- A robot's fabric cover is divided at each joint. This part lets one section hold still while its neighbour turns past it.
- It grips a rubber band that is already stretched round the joint: Ø119.8 outside, 16.1 wide. The band must not be cut or pierced.
- On the first section's side the ring runs past the band's end: by 1.1 mm at the shoulder and elbow, and by 9.3 mm at the base, where it stands over the neck of the robot's foot, about Ø118.
- First section: ends in an elastic tape 6 wide and 1.3 thick, which must stay put.
- Second section: ends in a hoop 5 wide and 1.5 thick, with a Ø122.3 bore. It turns up to 360° either way at 180°/s, without touching the first section.
- The robot is already assembled when the part goes on, and it must come off again by hand.
- Light loads only: the cloth's weight and drag.
- Dust, overspray, 0 to 50 °C; 9,000 a year.

Since the joint can't be taken apart, the ring has to open. I mould it in PP, which bends without cracking, with one slit.

As moulded the bore is Ø117.8 to Ø118.2; the difference is draft. On the Ø119.8 band it stands about 1 mm wider a side, so the slit opens from 1.5 to nearly 8 mm and the ring keeps a light grip. The elastic tape then draws it into the rubber.

At the base the band doesn't reach far enough for that. The elastic's groove starts 2.1 mm past the band's end there, with about 1 mm of air between ring and foot, so the elastic would pull the ring askew. I have therefore asked the foot's designer for a rubber strip 8 mm wide and 1 mm thick, glued round the foot's neck from 1.5 mm past the band's end, before the ring goes on. It will lie under the whole groove and bring the neck from about Ø118 to Ø120, level with the band, so that the same ring can serve all three joints. The foot doesn't have this strip yet, and until it does, the ring isn't fit for the base.

Three ribs, 1.2 mm wide, enclose two grooves 6 mm wide: 15.6 mm in all. At the shoulder and elbow both grooves lie on the band, and only the outer rib overhangs it. One groove takes the elastic. The hoop has 1 mm of side play in the other, and the middle rib keeps the two sections apart.

On the band, the groove's floor comes to about Ø121.8, which leaves the hoop 0.25 mm a side. The ribs stand 1.4 mm above the floor, so that play can't let it climb out. The wall under the grooves is about 1 mm, thin enough to spring open by hand.

The model, in build123d:

```python
"""Large jacket ring."""

import math
from build123d import *

LARGE_OUT, LARGE_PORT = 63.4, 74.4  # crossing of a housing's axes to its output gap, and to its side port


class Large:
    """Base, shoulder and elbow."""
    name, r, out, port = "Large", 59, LARGE_OUT, LARGE_PORT
    neck, spigot = 57.8, 54.5  # outside and inside of a socket
    ring_m, ring_length, ring_angles = 4, 10, (24, 54, 90, 126, 162)  # radial screws to each side; uneven, so a spigot fits one way
    seat, flange_r, flange_t, gear_r, gear_depth, gear_rise, gear_tail = 48, 55, 9, 45, 27.5, 21, 33.5  # strain wave unit 25
    gear_m, gear_count, gear_circle, gear_screw = 4, 12, 51, 16
    output_r, output_circle, output_t, output_screw = 38, 28.5, 6, 12
    shaft_r, shaft_bore, input_r, input_circle, input_m = 17.5, 14.5, 21, 17.75, 3
    stator_r, gap_r, rotor_bore, stack, overhang, stator_rim, stack_top = 42.5, 31.5, 25.5, 13, 5.5, 2.2, 11.5  # motor 85 x 13
    web, pilot_floor, pilot_top, sleeve_r, sleeve_end, back_r, window = (13, 17.5), 20, 24, 45.5, -12, 56.2, (-44, 12, 30)
    shield_r, shield_circle, shield_m = 54, 50, 3
    bearing, tube_bearing = (22.5, 29, 7), (12.5, 21, 9)  # inner radius, outer radius, width
    tube_bore, star_r, spoke_w, post_circle, board_r = 10, 32, 5, 48.5, 54
    motor_code, output_code = (1.5, 64, 32.5), (2, 32, 22.25)  # encoder rings: pole width, pole pairs of the master track, outer radius
    clutch_r, clutch_force, clutch_strip = 27, 130, 0.6  # newtons; the star wheel slips at 1.56 N m, where holding takes 1.11
    motor_shim, output_shim = (35, 45), (25, 35)  # DIN 988
    rim_z, rim_slope, top_z, top_slope, cap_round, cap_post = -50, 0.2, -65, 0.12, 9, 35


def broken(points):
    """A closed outline in which a corner (r, z, size) is chamfered."""
    out = []
    for before, point, after in zip([points[-1], *points], points, [*points[1:], points[0]]):
        ends = (before, after) if len(point) > 2 else ()
        out += [tuple(p + (q - p) * point[2] / math.dist(point[:2], end[:2]) for p, q in zip(point[:2], end)) for end in ends] or [point]
    return out


def half_section(points):
    """The face that is revolved about z."""
    return Face(Wire.make_polygon([(r, 0, z) for r, z in broken(points)]))


def turned(points):
    with BuildPart() as part:
        revolve(half_section(points), Axis.Z)
    return part.part


CORE_END = 110
ELASTIC_W = 6
RING_FLOOR, RING_RIB, RIB_W, RING_GRIP, RING_SLIT = 0.9, 2.3, 1.2, 0.2, 1.5  # the jacket ring's grooves and ribs, over the housing's radius
RING_HALF = 1.5 * RIB_W + ELASTIC_W


def jacket_ring_skin(s):
    """Three ribs and two grooves, about the middle rib."""
    floor, rib, flank = s.r + RING_FLOOR, s.r + RING_RIB, 0.12
    half = [(rib, RIB_W / 2 - flank), (floor, RIB_W / 2), (floor, RING_HALF - RIB_W), (rib, RING_HALF - RIB_W + flank), (rib, RING_HALF - flank), (floor, RING_HALF), (floor, CORE_END), (0, CORE_END)]
    return turned([*[(r, -z) for r, z in reversed(half)], *half])


def jacket_ring_core(s):
    bore = s.r + 0.1 - RING_GRIP
    return turned([(0, -RING_HALF), (bore, -RING_HALF), (bore + RING_GRIP, RING_HALF), (0, RING_HALF)])


def jacket_ring_slit(s):
    with BuildPart() as slit:
        with Locations((0, s.r, 0)):
            Box(RING_SLIT, 8, 2 * RING_HALF)
    return slit.part


s = Large

skin, cuts = jacket_ring_skin(s), [jacket_ring_core(s), jacket_ring_slit(s)]
with BuildPart() as part:
    add(skin)
    Cylinder(2 * s.r, 2 * RING_HALF, mode=Mode.INTERSECT)
    for cut in cuts:
        add(cut, mode=Mode.SUBTRACT)

result = part.part
```
